Crosshead between the piston rod of a pneumatic gripper and the two rollers that swing its jaws. Datum: midway between the roller axes, z up, x from jaw to jaw.
- Rollers, Ø6.99 x 9.2 mm, at x ±18, on 4 m6 dowels 14 mm long that must not work loose.
- Slotted jaw lobes, 9 mm thick, swing around the rollers. The jaws' wider hubs, radius 4.6 mm, sit at x ±27.6.
- Roller force: up to 1.75 kN on one side only. Its sideways part, 1.63 kN, crosses the centre line at z 7.1.
- Guide walls 14.50 mm apart, each with a central upright way 12.00 mm wide, flat to 10.75 mm from the mid-plane. Sideways play: 0.02 to 0.035 mm.
- Rod: shoulder at z -4, M6 stud 9 mm long.
- Stop screw on the centre line at z 12.3.
- Travel 25 mm; 1,500 a year.

The sideways force decides the shape. A tongue on each cheek, 11.97 mm wide, runs in its way and spans z -4 to 12.3, so the force at z 7.1 passes through it and does not tip the driver. Both tongues together offer about 98 mm² of flank, which sees 17 MPa.

The material is 42CrMo4, milled from quenched and tempered bar. With no hardening afterwards, the dowel holes keep their place. They are reamed in the set-up that cuts the forks. Tongues and cheeks are then ground in one holding, with shallow run-outs for the wheel beside each tongue.

The forks are 9.6 mm wide, which leaves the lobes 0.3 mm a side and the cheeks 2.4 mm thick. The holes are 3.99 mm, a press fit for the dowels, and the guide walls shut the dowels in as well.

The ends reach x ±22, 1 mm short of the jaws' hubs. A web 9 mm wide between the forks takes the M6 thread.

CAD program (build123d, mm):

```python
"""Driver."""

from collections import namedtuple
from math import acos, atan2, cos, degrees, radians, sin, tan
from build123d import *

Tap = namedtuple("Tap", "d pitch thread drill")
DRILL_POINT = 140
EDGE = 0.3  # broken edges and lead-ins
MOUTH = 0.15  # chamfer at tapped holes
RUN = 0.03  # play of running and slip fits; the housing's sizes hold after anodising
CORNER_R = 0.5
GUIDE_W = 14.5
PIVOT_X = 27.6
WAY_W, WAY_FLANK = 12, 3.5  # an upright way in each guide wall takes the driver's side thrust on its flat flanks
JAW_W = GUIDE_W - 2 * RUN
DRIVE_ARM = 9.6
LOBE_W = 9
DRIVE_X = PIVOT_X - DRIVE_ARM
DRIVER_W, DRIVER_TOP, DRIVER_CROWN, EYE_R = JAW_W, 12.3, 13, 4  # its cheeks run between the guide walls, like the jaws
TONGUE_W, TONGUE_SPAN = WAY_W - RUN, GUIDE_W + 2 * WAY_FLANK  # a tongue on each cheek runs in a way; ground to the lot's measured ways, with 0.02 to 0.035 of play
RUN_OUT_W, RUN_OUT_DEPTH = 4, 0.3  # for the grinding wheel, beside each tongue
FORK_W, WEB_L = LOBE_W + 0.6, 9
DRIVE_HOLE_D = 3.99  # 4 P7: a plain press fit on any dowel
DRIVER_TAP = Tap(6, 1, 10.5, 12)
BASE = Plane((0, 0, 0), x_dir=(1, 0, 0), z_dir=(0, 0, -1))


def core(tap):
    return tap.d - tap.pitch


def point_length(d):
    return d / 2 / tan(radians(DRILL_POINT / 2))


def tapped(tap):
    return [(tap.d, tap.thread), (core(tap), tap.drill)]


def polar(r, angle):
    return r * cos(radians(angle)), r * sin(radians(angle))


class SteppedHole(BasePartObject):
    """A hole of (diameter, depth) steps below each location, with a chamfered mouth, ending flat or in the drill's point."""

    def __init__(self, steps, mouth=0.0, point=True):
        r = steps[0][0] / 2
        outline, top = [(0, 0), (r + mouth, 0)], mouth
        for d, depth in steps:
            outline += [(d / 2, -top), (d / 2, -depth)]
            top = depth
        outline.append((0, -top - point * point_length(steps[-1][0])))
        section = Face(Wire.make_polygon([(x, 0, z) for x, z in dict.fromkeys(outline)]))
        super().__init__(Solid.revolve(section, 360, Axis.Z), mode=Mode.SUBTRACT)


def section(outline):
    """The half section of a round piece, from (diameter, z) corners."""
    with BuildSketch(Plane.XZ) as half:
        Polygon(*[(d / 2, z) for d, z in outline], align=None)
    return half.sketch


def driver_profile():
    """The trapezoidal outline, seen along the drive pins."""
    reach = Vector(DRIVER_CROWN / 2 - DRIVE_X, DRIVER_TOP)
    touch = degrees(atan2(reach.Y, reach.X) - acos(EYE_R / reach.length))
    shoulder = Vector(DRIVE_X, 0) + Vector(polar(EYE_R, touch))
    with BuildSketch() as profile:
        with BuildLine():
            Line((0, -EYE_R), (DRIVE_X, -EYE_R))
            ThreePointArc((DRIVE_X, -EYE_R), (DRIVE_X + EYE_R, 0), shoulder)
            Polyline(shoulder, (DRIVER_CROWN / 2, DRIVER_TOP), (0, DRIVER_TOP))
            mirror(about=Plane.YZ)
        make_face()
    return profile.sketch


def tongue_outline():
    """The tongues, seen along the drive pins. With the jaws closed, a roller's thrust passes through them, 7 above the pins."""
    with BuildSketch() as outline:
        with Locations((0, (DRIVER_TOP - EYE_R) / 2)):
            RectangleRounded(TONGUE_W, DRIVER_TOP + EYE_R, CORNER_R)
    return outline.sketch


with BuildPart() as driver:
    extrude(Plane.XZ * driver_profile(), amount=DRIVER_W / 2, both=True)
    with BuildSketch():
        with Locations((0, -DRIVER_W / 2), (0, DRIVER_W / 2)):
            Rectangle(TONGUE_W + 2 * RUN_OUT_W, 2 * RUN_OUT_DEPTH)
    extrude(amount=2 * DRIVER_TOP, both=True, mode=Mode.SUBTRACT)
    extrude(Plane.XZ * tongue_outline(), amount=TONGUE_SPAN / 2, both=True)
    chamfer(driver.edges().group_by(Axis.Y)[0] + driver.edges().group_by(Axis.Y)[-1], EDGE)
    with BuildSketch():
        with Locations((-WEB_L / 2 - DRIVE_X, 0), (WEB_L / 2 + DRIVE_X, 0)):
            Rectangle(2 * DRIVE_X, FORK_W)
    extrude(amount=2 * DRIVER_TOP, both=True, mode=Mode.SUBTRACT)
    for side in (-1, 1):
        with Locations(Plane((0, side * DRIVER_W / 2, 0), x_dir=(1, 0, 0), z_dir=(0, side, 0))), Locations((-DRIVE_X, 0), (DRIVE_X, 0)):
            SteppedHole([(DRIVE_HOLE_D, DRIVER_W / 2)], EDGE, point=False)
    with Locations(BASE.offset(EYE_R)):
        SteppedHole(tapped(DRIVER_TAP), MOUTH)

result = driver.part
```
